- Backbone of the left hip pod of a walking aid. 1,000 a year.
- Datum: hip axis; positions are (forward, up), depths run inward from the flat outer face, angles from forward toward up.
- On the axis, from the outer face: a 42 x 7 bearing, outer ring tight.
- Drive on the outer face, radius 26.5: M3 screws at 64.3, 110.3, 154.3 and 200.3°, 3 mm dowels at 87.3 and 177.3°. Its leads and their plug pass at radius 24.5, 132.3°, through a 14 x 4 slot.
- Arm, a 23 x 12 tube, at depth 6, 53.5 up: M4 at -61.5 and -52.5, 4 mm dowels at -69 and -45.
- Collar round the arm, 28 x 17, from -95 to -76: its middle 52.3 up, its outer face at depth 3.5.
- Cable, 3.5 mm, from the arm's end at 47.5 up, depth 12, to the board.
- Circuit board at depth 9.5: M2.5 at (-55, 14), (20.5, 15.3), (-30.5, -5). It must stay dry; the arm's end is open to rain.
- Shell screws: (-68, 27), (-48, -3), (13.3, 32.6).
- Strap, M3: about (-17, 46), (-1, 38).
- 6 mm tubular post, glued in from above: -30, depth 9.5. Its leads run on to the board.
- Load: 12 N m at the drive, 15 at the arm.
- Room: 90 behind, 40 ahead, 70 up, 35 down.

Bearing, dowels and arm must sit true to each other, so I mill the frame from solid 6061-T6. Inner pocket corners are 2.1 mm, for a 4 mm cutter.

Metal stays where load passes. Under the arm the floor is 6 mm thick, but 3.3 mm where the collar sits. The arm's dowels are 24 mm apart and carry 15 / 0.024 = 625 N each, or 625 / (4 x 6) = 26 MPa on the hole. Under the drive's foot the floor is 4.5 mm. Round the bearing stands a ring with a 2.5 mm wall, 1.5 mm where the leads' slot cuts into it, and a shoulder bored to 39.5 mm stops the outer ring. Elsewhere the floor thins to 1.2 mm to save mass.

A rim 1.6 mm wide runs round the board's room and between it and the arm's bay. It gives a seal its land and keeps rain from the arm's end off the board, provided that the seal also fills the 4.6 mm notch in the wall, round the arm's cable. The rim's top is a single sloping plane, so the lid seats on one flat. Posts carry the board, and a raised block at the top takes the 6 mm post 11 mm deep. Its bore runs through into the board's room for the leads, so the glue round the post must seal too, and the tube must be filled with sealant round its leads.

CAD program (CadQuery, mm):

```python
"""Left pod frame.

The origin is on the hip axis, 3.5 outside the frame's outer face, in the middle of the slot in which the leg's link swings.
Y is up and Z (u) outward. The right frame is drawn, with X (v) forward, and mirrored at the end: in the result X points backward.
"""

import math
import cadquery as cq

ARM_LEVEL = 413.5  # height of the arms' middle
HIP = (190, -17, 360)  # on the hip axis, in the middle of the link
HIP_POSE = 9
PIN_TIGHT, PIN_FREE = 0.01, 0.03  # a dowel's holes are reamed so much under or over its nominal size
ARM_DEEP = 12
ARM_U = -15.5
ARM_SCREWS_V, ARM_DOWELS_V = (-61.5, -52.5), (-69, -45)  # the dowels take the drive's torque
COLLAR_WALL = 2.5
COLLAR_V = (-95, -76)
HARNESS_Y = -6
POD = [(-71, 61, 3), (-85, 33, 12), (-63, -6, 90), (-6, -50, 30), (19, -50, 20), (38.5, -17, 40), (38.5, 27, 36), (-26, 61, 6)]
SLOT = 3.5  # half the width of the link's slot; the frame's outer face lies at its inner edge
BAND_END = -31
RIM_U, RIM_LEAN, RIM_TURN = -13.3, 6, 2  # the plane between the frame and the inner shell
POD_SCREWS = [(-68, 27), (-48, -3), (13.3, 32.6)]
STRAP_SCREWS, STRAP_TAP_DEEP = [(-17, 46), (-1, 38)], 8
FRAME_FLOOR, FRAME_RIM, FRAME_PAD, FRAME_RING, RING_R, PAD_R, PAD_FROM, PAD_TO = -4.7, 1.6, -8, -11.6, 23.5, 30.3, 27, 215
LUG_HALF = 3.3  # the rim's two lugs take the strap's screws
ARM_BAY = [(-100, 37.9), (-75.5, 37.9), (-72.2, 41.2), (-36.5, 41.2), (-36.5, 80), (-100, 80)]  # open to the weather; a wall parts it from the board's room
HARNESS_NOTCH = 4.6
PAD_NECK = [(8, 0), (8, 80), (-42, 80), (-42, 40), (-24, 5)]  # from the pad to the rim and the arm's seat
CORNER = 2.1  # what a 4 mm end mill leaves
HUMP = (-36.5, -23.5, 54, 65)  # v from, to; Y from, to
POST_V = -30
POST_U = -13
POST_D = 6
POST_IN = 11
DRIVER_U = -13
POST_R = 3
DRIVER_SCREWS = [(-55, 14), (20.5, 15.3), (-30.5, -5)]
RING_TEETH = 54
PIN_D = 4
MAIN_BEARING = (30, 42, 7)
MAIN_PRESS = 0.01
FRAME_SHOULDER = 39.5
HOUSING_TURN = HIP_POSE + 5 * 360 / RING_TEETH
FOOT_ANGLES, FOOT_R, DOWEL_ANGLES, WIRE_R, WIRE_SLOT = (22, 68, 112, 158), 26.5, (45, 135), 24.5, (14, 4)  # the slot passes the motor's plug


def polar(radius, angle):
    return radius * math.cos(math.radians(angle)), radius * math.sin(math.radians(angle))


def outline(points, inset=0.0, least=0.5):
    """A closed wire through (x, y, radius), counter-clockwise, drawn in by inset."""
    corners = []
    for a, b, c in zip([points[-1], *points], points, [*points[1:], points[0]]):
        before, after = (cq.Vector(p[1] - q[1], q[0] - p[0], 0).normalized() for p, q in ((a, b), (b, c)))
        p = cq.Vector(b[0], b[1], 0) + (before + after) * (inset / (1 + before.dot(after)))
        radius = b[2] if len(b) > 2 else 0
        radius = radius and max(radius - math.copysign(1, before.cross(after).z) * inset, min(least, radius))
        corners.append((p, radius))
    ends, edges = [], []
    for (a, _), (b, radius), (c, _) in zip([corners[-1], *corners], corners, [*corners[1:], corners[0]]):
        come, go = (b - a).normalized(), (c - b).normalized()
        back = radius * math.tan(come.getAngle(go) / 2)
        ends.append((b - come * back, b + go * back, come))
    for (start, end, way), (following, _, _) in zip(ends, [*ends[1:], ends[0]]):
        if (end - start).Length > 1e-6:
            edges.append(cq.Edge.makeTangentArc(start, way, end))
        if (following - end).Length > 1e-6:
            edges.append(cq.Edge.makeLine(end, following))
    return cq.Wire.assembleEdges(edges)


def shape(points, inset=0.0):
    """The face inside an outline."""
    return cq.Face.makeFromWires(outline(points, inset))


def disc(radius, x=0.0, y=0.0):
    return cq.Face.makeFromWires(cq.Wire.makeCircle(radius, cq.Vector(x, y, 0), cq.Vector(0, 0, 1)))


def oblong(long, wide, radius, x=0.0, y=0.0):
    return [(x + a * long / 2, y + b * wide / 2, radius) for a, b in ((-1, -1), (1, -1), (1, 1), (-1, 1))]


def prism(region, level, deep=30):
    """A plan drawn down from a level."""
    solids = [cq.Solid.extrudeLinear(face, cq.Vector(0, 0, -deep)) for face in region.Faces()]
    return cq.Workplane(obj=cq.Compound.makeCompound(solids)).translate((0, 0, level))


RIM_IN_POD = (
    cq.Location((0, 0, RIM_U))
    * cq.Location((0, 0, 0), (0, 1, 0), -RIM_TURN)
    * cq.Location((0, 0, 0), (1, 0, 0), -RIM_LEAN)
)
ARM_Y = ARM_LEVEL - HIP[2]
ARM_SCREWS, ARM_DOWELS = ([(v, ARM_Y) for v in row] for row in (ARM_SCREWS_V, ARM_DOWELS_V))
STRAP_POSTS = [(RIM_IN_POD * cq.Location((x, y, 0))).toTuple()[0] for x, y in STRAP_SCREWS]
ARM_SEAT = ARM_U + ARM_DEEP / 2
COLLAR_SEAT = ARM_SEAT + COLLAR_WALL + 0.2


def collar_room():
    return shape([(-100, ARM_BAY[0][1]), (COLLAR_V[1], ARM_BAY[0][1], CORNER), (COLLAR_V[1], 80), (-100, 80)])


FOOT_SCREWS = [polar(FOOT_R, a + HOUSING_TURN) for a in FOOT_ANGLES]
FOOT_DOWELS = [polar(FOOT_R, a + HOUSING_TURN) for a in DOWEL_ANGLES]
BORE_R = MAIN_BEARING[1] / 2 - MAIN_PRESS
SEAT_TOP = SLOT + MAIN_BEARING[2]


def frame_blank():
    hump = shape(oblong(HUMP[1] - HUMP[0], HUMP[3] - HUMP[2], 1, (HUMP[0] + HUMP[1]) / 2, (HUMP[2] + HUMP[3]) / 2))
    return (
        prism(shape(POD), -SLOT)
        .union(prism(hump, -SLOT))
        .cut(cq.Workplane("XY").box(400, 100, 200).translate((0, BAND_END - 50, 0)))
        .edges("|Z")
        .edges(cq.selectors.BoxSelector((HUMP[0] - 0.1, HUMP[2], -100), (HUMP[1] + 0.1, HUMP[3] - 1.5, 100)))
        .fillet(2.1)
    )


def eased(region):
    """A pocket's plan with its corners rounded."""
    faces = []
    for face in region.clean().Faces():
        ends = [end for e in face.Edges() for end in ((e.startPoint(), e.tangentAt(0)), (e.endPoint(), e.tangentAt(1)))]
        corners = []
        for v in face.Vertices():
            first, *others = [way for at, way in ends if (at - v.Center()).Length < 1e-4]
            if any(abs(first.dot(way)) < 0.99 for way in others):
                corners.append(v)
        faces.append(face.fillet2D(CORNER, corners) if corners else face)
    return cq.Compound.makeCompound(faces)


def frame_posts():
    """The plans of the driver's posts, each circle starting on the side of the bearing."""
    return [
        disc(POST_R, -math.hypot(x, y)).rotate(cq.Vector(0, 0, 0), cq.Vector(0, 0, 1), math.degrees(math.atan2(-y, -x)))
        for x, y in DRIVER_SCREWS
    ]


def frame_pad():
    """Round the bearing, and under the drive's foot."""
    gap = shape([(0, 0), polar(60, PAD_TO), polar(90, (PAD_FROM + PAD_TO) / 2 + 180), polar(60, PAD_FROM)])
    return [disc(PAD_R).cut(gap), disc(RING_R), shape(PAD_NECK), *frame_posts()]


def board_room(inset):
    """The plan of the sealed room, drawn in from the outside of its rim."""
    below = shape(oblong(400, 100, 0, 0, BAND_END + inset - 50))
    return shape(POD, inset).cut(below).cut(shape(ARM_BAY, -inset))


def frame_pocket():
    """The room inside the rim, less the hump that takes the post, and the lugs."""
    (x0, y0, _), (x1, y1, _) = STRAP_POSTS
    hump = shape([(HUMP[0], HUMP[2]), (x0 - LUG_HALF, HUMP[2]), (x0 - LUG_HALF, y0 - LUG_HALF), (x0 + LUG_HALF, y0 - LUG_HALF), (x0 + LUG_HALF, 80), (HUMP[0], 80)])
    lug = shape(oblong(2 * LUG_HALF, 40, 0, x1, y1 + 20 - LUG_HALF))
    return board_room(FRAME_RIM).cut(hump).cut(lug).clean()


def harness_notch():
    return shape(oblong(4 * FRAME_RIM, HARNESS_NOTCH, 0, HUMP[0] + FRAME_RIM / 2, ARM_Y + HARNESS_Y))


def less(region, parts):
    for part in parts:
        region = region.cut(part)
    return region


def make_right_pod_frame():
    """The dark band of the pod: it carries the arm, the drive, the inner bearing and both shells."""
    room, posts = frame_pocket(), frame_posts()
    levels = [
        (FRAME_FLOOR, eased(less(room, frame_pad()))),
        (FRAME_PAD, eased(less(room, [disc(RING_R), posts[1]]))),
        (FRAME_RING, eased(room)),
        (DRIVER_U, harness_notch()),
        (ARM_SEAT, eased(shape(ARM_BAY))),
        (COLLAR_SEAT, collar_room()),
    ]
    rim = cq.Plane(RIM_IN_POD)
    piece = frame_blank().intersect(cq.Workplane(rim).rect(400, 400).extrude(60))
    for level, region in levels:
        piece = piece.cut(prism(region, level))
    for post, foot in zip(posts, (FRAME_PAD, FRAME_RING, FRAME_PAD)):
        piece = piece.union(prism(post, foot, foot - DRIVER_U))

    bearing_seat = (
        cq.Workplane("XZ")
        .polyline([(0, -20), (FRAME_SHOULDER / 2, -20), (FRAME_SHOULDER / 2, -SEAT_TOP), (BORE_R, -SEAT_TOP), (BORE_R, -SLOT - 0.4), (BORE_R + 0.4, -SLOT), (0, -SLOT)])
        .close()
        .revolve(360, (0, 0, 0), (0, 1, 0))
    )
    piece = piece.cut(bearing_seat)

    for places, d in ((FOOT_SCREWS, 3.4), (FOOT_DOWELS, 3 + PIN_FREE), (ARM_SCREWS, 4.5), (ARM_DOWELS, PIN_D - PIN_TIGHT), (POD_SCREWS, 3.4), (DRIVER_SCREWS, 2.5)):
        piece = piece.cut(cq.Workplane("XY", origin=(0, 0, -30)).pushPoints(places).circle(d / 2).extrude(60))

    wire_way = cq.Workplane("XY").center(0, WIRE_R).slot2D(*WIRE_SLOT).extrude(-20).rotate((0, 0, 0), (0, 0, 1), HOUSING_TURN)
    strap_taps = cq.Workplane(rim).pushPoints(STRAP_SCREWS).circle(3 / 2).extrude(STRAP_TAP_DEEP)
    post_hole = cq.Workplane("XZ", origin=(POST_V, HUMP[3], POST_U)).circle(POST_D / 2 + 0.05).extrude(POST_IN + 0.5)
    return piece.cut(wire_way).cut(strap_taps).cut(post_hole)


result = make_right_pod_frame().mirror("YZ")
```
